Beside each lift motor of a drone, 44 mm along the boom from the motor's axis, a square opening in the boom's underside lets a mechanic reach the motor's plug, and this lid closes it flush and stops the plug from shaking out. Its datum is the M3 x 6 button-head screw that holds it (head 5.7 mm wide and 1.65 mm high), on the underside of a 20 mm wide metal tube inside the boom; the tube ends 10 mm from the screw toward the motor. The opening is 38 mm square with 6 mm corners, centred on the screw, in a curved shell whose lowest line lies 3.5 mm below the tube. The plug is 6.5 mm wide, stands 13.4 to one side with its bottom level with the tube's, and engages by 4.5 mm. Either side may be the plug's. Four per aircraft: 400 a year.

The lid carries almost no load but has to continue a double-curved shell, so I sinter it in PA12 to the boom's own surface. It is 37.4 mm square, which leaves 0.3 mm all round, and 1.3 mm thick.

A pad 26 x 16 mm rises from it to the metal tube. The screw then clamps solid material against the tube and can't dish the thin lid. The pad stops 1 mm short of the tube's end. The screw's head sinks into a 6.5 mm bore, with 1.6 mm of floor under it, and ends up just inside the surface.

Beside the pad the lid passes close under the plug. The plug can drop by less than 1 mm before it touches, far less than its 4.5 mm of engagement. The lid is the same on both sides of its centre line, so one shape serves all four openings.

CAD program (build123d, mm):

```python
"""Plug cover. It lies flush in the boom's underside, bears on the core (the metal tube), and keeps the motor's plug from backing out.

x runs along the boom, away from the motor, and z points up. The screw's axis meets the tube's underside at (98, 0, 174.5).
"""

import math
from bisect import bisect
from functools import cache
from itertools import accumulate
from build123d import *

CLEAR = {2: 2.4, 2.2: 2.6, 2.5: 2.9, 3: 3.4, 4: 4.5, 5: 5.5, 6: 6.6}  # clearance holes by screw size
BOOM_X = 424
BOOM_HALF = 411
BOOM_Z = 185
BOOM = [  # distance from either end, half width, bottom, top, widest line, fullness
    (0, 0, 185, 185, 185, 2.4, 2.4),
    (5, 16, 180, 191, 185, 2.7, 2.6),
    (15, 26, 176, 196, 185, 3.3, 2.8),
    (28, 32, 174, 198, 185, 3.8, 3),
    (41, 34, 172.5, 198, 185, 4, 3),
    (65, 30, 171, 198, 185, 3.7, 3.2),
    (115, 20, 171, 198, 185, 3.2, 3.2),
    (411, 20, 171, 198, 185, 3.2, 3.2),
]
ROTOR_PITCH = 740
ROTOR_X = (BOOM_X - ROTOR_PITCH / 2, BOOM_X + ROTOR_PITCH / 2)
CORE = 20
CORE_Z = 184.5
CORE_END = 34
MOTOR_PLUG_AT = 44
PLUG_WINDOW, PLUG_COVER = (38, 6), (0.3, 1.3, 1.6)  # side and corner of the opening under it; its cover's gap, wall and floor under the screw
UP = (0, 0, 1)
DOWN = (0, 0, -1)


def smooth(rows, t):
    """The values at t on curves that pass through the rows (t, values...) and never overshoot them."""
    t = min(max(t, rows[0][0]), rows[-1][0])
    k = min(bisect([r[0] for r in rows], t), len(rows) - 1) - 1
    rate = lambda i: [(v - u) / (rows[i + 1][0] - rows[i][0]) for u, v in zip(rows[i][1:], rows[i + 1][1:])]
    slope = lambda i: [2 * p * q / (p + q) if p * q > 0 else 0 for p, q in zip(rate(max(i - 1, 0)), rate(min(i, len(rows) - 2)))]
    h = rows[k + 1][0] - rows[k][0]
    s = (t - rows[k][0]) / h
    return [(1 + 2 * s) * (1 - s) ** 2 * a + s * (1 - s) ** 2 * h * p + s * s * (3 - 2 * s) * b + s * s * (s - 1) * h * q for a, b, p, q in zip(rows[k][1:], rows[k + 1][1:], slope(k), slope(k + 1))]


def oval(x, half, bottom, top, mid, above, below):
    """A section across x: two superelliptic arches that meet at the widest line."""
    edges = []
    for high, power in ((top - mid, above), (bottom - mid, below)):
        turns = [k * math.pi / 400 for k in range(401)]
        fine = [Vector(x, half * math.copysign(abs(math.cos(t)) ** (2 / power), math.cos(t)), mid + high * (math.sin(t) ** (2 / power) if 0 < k < 400 else 0)) for k, t in enumerate(turns)]
        run = [0, *accumulate((b - a).length for a, b in zip(fine, fine[1:]))]
        spots = [(bisect(run, s := run[-1] * k / 12) - 1, s) for k in range(1, 12)]
        points = [fine[0], *(fine[i] + (fine[i + 1] - fine[i]) * ((s - run[i]) / (run[i + 1] - run[i])) for i, s in spots), fine[-1]]
        ways = [Vector(0, 0, way * math.copysign(run[-1] / 12, high)) for way in (1, -1)]
        edges.append(Edge.make_spline(points, ways, parameters=list(range(13)), scale=False))
    return Wire(edges)


def girth(rows, x, inset=0.0):
    """The sizes of a round-nosed body at x, taken inset inside its skin."""
    table = [(math.sqrt(r[0]), *r[1:]) for r in rows]
    near = [(smooth(table, math.sqrt(max(x + inset * math.sin(a), 0))), inset * math.cos(a)) for a in (k * math.pi / 24 for k in range(-11, 12))]
    inner, outer = (min, max) if inset >= 0 else (max, min)
    return inner(s[0] - h for s, h in near), outer(s[1] + h for s, h in near), inner(s[2] - h for s, h in near), *near[11][0][3:]


def stations(first, last, count):
    """Stations that crowd toward a round nose."""
    return [first + (last - first) * ((k + 0.6) / (count + 0.6)) ** 2 for k in range(count + 1)]


def boom_sections(inset):
    front = stations(max(inset, 0), BOOM_HALF, 20)
    spots = [(d - BOOM_HALF, d) for d in front] + [(BOOM_HALF - d, d) for d in front[-2::-1]]
    return [oval(BOOM_X + x, *girth(BOOM, d, inset)) for x, d in spots]


@cache
def boom_body(inset=0.0):
    return Solid.make_loft(boom_sections(inset))


def block(x0, x1, y0, y1, z0, z1):
    return Solid.make_box(x1 - x0, y1 - y0, z1 - z0, Plane((x0, y0, z0)))


def rod(d, start, way, length):
    return Solid.make_cylinder(d / 2, length, Plane(start, z_dir=way))


def cut(*tools):
    add(list(tools), mode=Mode.SUBTRACT)


def keep(tool):
    add(tool, mode=Mode.INTERSECT)


def case(size, radius=2):
    with BuildPart() as part:
        with BuildSketch():
            RectangleRounded(size[0], size[1], radius)
        extrude(amount=size[2])
    return part.part


CORE_BOTTOM = CORE_Z - CORE / 2
CORE_X = (ROTOR_X[0] + CORE_END, ROTOR_X[1] - CORE_END)
PLUG_X = (ROTOR_X[0] + MOTOR_PLUG_AT, ROTOR_X[1] - MOTOR_PLUG_AT)
COVER_SEAT = CORE_BOTTOM - PLUG_COVER[2]

(side, corner), (gap, wall, _), x = PLUG_WINDOW, PLUG_COVER, PLUG_X[0]
with BuildPart() as part:
    add(Pos(x, 0, BOOM_Z - 20) * case((side - 2 * gap, side - 2 * gap, 15), corner - gap))
    cut(boom_body(wall))
    add(block(CORE_X[0] + 1, x + side / 2 - 2, 2 - CORE / 2, CORE / 2 - 2, BOOM_Z - 20, CORE_BOTTOM))
    keep(boom_body())
    cut(rod(CLEAR[3], (x, 0, COVER_SEAT), UP, 5), rod(6.5, (x, 0, COVER_SEAT), DOWN, 5))

result = part.part
```
